This is one rail of a 2.4 m lane in which a shuttle runs under pallets. Measure from the guiding face, which is vertical, and from the running surface. Pallets stand 129 mm above the running surface, outboard of the guiding face, and load this rail with 7.4 kN each. Wheels with a 47 mm running face are centred 35 mm inboard, drift 4 mm each way, and bear 4.3 kN each, 686 mm apart. Guide rollers touch the guiding face 25 to 40 mm up. The shuttle's flank is 87 mm inboard and drifts too.

M8 fixings:
- end brackets: 36 mm from each end, 99 mm up, and 24 mm down on a face 75 mm inboard
- middle post: 60 mm either side of mid-length, 99 mm up
- end-stop ties: 90 and 120 mm from each end, 54 mm up

Dry hall, 150 a year.

A single folded strip can carry the pallets, guide the shuttle and bear its wheels. It is 5 mm S355, cut by laser and folded three times: a 63 mm flange outward at the top, a web, a ledge inward and a 37 mm lip down. Galvanising protects it without paint that wheels would wear off.

The ledge is 75 mm wide, 12 mm short of the shuttle's flank, or 8 mm when it drifts. With 7.5 mm inside bend radii its top is flat for 55 mm, exactly the running face plus drift: 47 + 2 × 4.

A wheel 35 mm from the web bends the ledge downward. The lip stiffens its free edge and gives the end brackets a second fixing. I estimate 155 MPa there, to be proved by a load test. All holes are 9 mm and lie clear of the rollers' band.

The part in build123d (millimetres):

```python
"""Rail. As it lies on the left; the right rail is turned end for end.

x runs inboard from the guiding face, y along the rail from mid-length. Heights count from the underside of the shuttle's belly, so the running surface is at z = 71.
"""

import math
from build123d import *

LENGTH = 1100
AXLE_Z = 121
WHEEL_D = 100
CLEAR = {3: 3.4, 4: 4.5, 5: 5.5, 6: 6.6, 8: 9, 10: 11, 12: 12.5, 14: 15}  # clearance holes
APRON_T = 5
LID_Y = LENGTH / 2 - APRON_T
RAIL_L = 2400
RAIL_T, RAIL_BEND, RAIL_WEB, RAIL_OUT, RAIL_TOP = 5, 7.5, 489, 552, 200
LEDGE_Z, RAIL_LIP, LIP_Z = AXLE_Z - WHEEL_D / 2, 414, 34
PARK = 3  # the shuttle waits so far off the end stop
LANE_Y = RAIL_L / 2 - LID_Y - PARK
RAIL_SCREW_Y, WEB_SCREW_Z, LIP_SCREW_Z = 36, 170, 47
RAIL_SLOT_W = 50
RAIL_SLOT_LOW = 119
RAIL_SLOT_HIGH = 182
FOOT_HOLES = 120
TIE_SCREWS = (90, 120)
TIE_SCREW_Z = 125
SIDES = (-1, 1)


def outline(*corners):
    """A face through the corners (u, v); a third number rounds that corner."""
    area = sum(a[0] * b[1] - b[0] * a[1] for a, b in zip(corners, corners[1:] + corners[:1]))
    corners = corners if area > 0 else corners[::-1]
    turns = []
    for before, corner, after in zip(corners[-1:] + corners[:-1], corners, corners[1:] + corners[:1]):
        point, radius = Vector(*corner[:2]), corner[2] if len(corner) > 2 else 0
        back, on = (Vector(*before[:2]) - point).normalized(), (Vector(*after[:2]) - point).normalized()
        half = math.acos(max(-1, back.dot(on))) / 2
        run = radius / math.tan(half)
        crown = point + (back + on).normalized() * (radius / math.sin(half) - radius) if radius else None
        turns.append((point + back * run, crown, point + on * run))
    edges = []
    for (start, crown, end), following in zip(turns, turns[1:] + turns[:1]):
        if crown is not None:
            edges.append(Edge.make_three_point_arc(start, crown, end))
        if (following[0] - end).length > 1e-6:
            edges.append(Edge.make_line(end, following[0]))
    return Face(Wire(edges))


def folded(thickness, radius, *points):
    """The section of a folded sheet that lies to the right of the line through the points."""
    points = [Vector(*p) for p in points]
    ways = [(b - a).normalized() for a, b in zip(points, points[1:])]
    near, far = [], []
    for point, before, after in zip(points, ways[:1] + ways, ways + ways[-1:]):
        turn = before.cross(after).Z
        shift = Vector(before.Y + after.Y, -before.X - after.X) * (thickness / (1 + before.dot(after)))
        bent = abs(turn) > 1e-9
        near.append((point.X, point.Y, bent * (radius + thickness * (turn < 0))))
        far.append((point.X + shift.X, point.Y + shift.Y, bent * (radius + thickness * (turn > 0))))
    return outline(*near, *far[::-1])


def pair(distance, u=0, v=0):
    return [(u + s * distance / 2, v) for s in SIDES]


marks = ()

half = RAIL_L / 2
with BuildPart() as rail:
    with BuildSketch(Plane.XZ):
        add(folded(RAIL_T, RAIL_BEND, (RAIL_WEB - RAIL_OUT, RAIL_TOP), (0, RAIL_TOP), (0, LEDGE_Z), (RAIL_WEB - RAIL_LIP, LEDGE_Z), (RAIL_WEB - RAIL_LIP, LIP_Z)))
    extrude(amount=half, both=True)
    with BuildSketch(Plane.YZ):
        for y in marks:
            with Locations((y - LANE_Y, (RAIL_SLOT_LOW + RAIL_SLOT_HIGH) / 2)):
                SlotOverall(RAIL_SLOT_HIGH - RAIL_SLOT_LOW, RAIL_SLOT_W, rotation=90)
        for y, z in [(RAIL_SCREW_Y, WEB_SCREW_Z), (RAIL_SCREW_Y, LIP_SCREW_Z), (half - FOOT_HOLES / 2, WEB_SCREW_Z), *[(y, TIE_SCREW_Z) for y in TIE_SCREWS]]:
            with Locations(*pair(2 * (half - y), v=z)):
                Circle(CLEAR[8] / 2)
    extrude(amount=RAIL_WEB, both=True, mode=Mode.SUBTRACT)

result = rail.part
```
